Dust leaves a robot vacuum's bin through a port in its rear when the dock sucks on it. While the robot cleans, that port has to stay shut by itself, with no motor.

The port is a window 51 mm wide and 13 mm high. Round it, on the outside, is a flat seat at the bottom of a recess 58.5 wide and 19.5 high, both centred on the window. The seat is upright. The robot's own fan pulls inward, with up to 5 kPa if its inlet is blocked. The dock pulls outward with up to 15 kPa, and fluff and hair then have to pass.

It will open about once a day for years, in dust and some damp, and gets rinsed with the bin. We need 150,000 a year.

The two airflows pull in opposite directions, so a plain flap can work as the valve. It lies on the outside of the window. The robot's fan pulls it onto its seat and the dock's pulls it off.

It is cut from EPDM sheet 1 mm thick, which stays flexible, tolerates water and needs no mould. It is 54 mm wide and 17.6 mm high with 2 mm corners. That covers the window by 1.5 mm at each side and 2.3 mm above and below, and still clears the recess.

Only the upper edge is glued. The sheet itself is the hinge, so no pin can catch hair, and the lower edge swings out to let fluff pass.

With a blocked inlet, 5 kPa on the window makes 51 × 13 × 0.005 = 3.3 N. The sheet will bow inward. Whether its lower edge then stays on the 2.3 mm of seat has to be tested.

CAD program (OpenSCAD, mm):

```openscad
// Port flap. Glued along its upper edge only: the robot's fan sucks it shut, the dock's sucks it open.
//
// Drawn lying flat: the window's centre is the origin, the seat is at z = 0, and z points out of the robot.

$fn = 96;

PORT = [59, 19, 41];

module patch(x, y, w, h, r) {
    translate([x, y])
        offset(r = r)
            square([w - 2 * r, h - 2 * r], center = true);
}

linear_extrude(height = 1)
    patch(0, 0, PORT[0] - 5, PORT[1] - 1.4, 2);
```
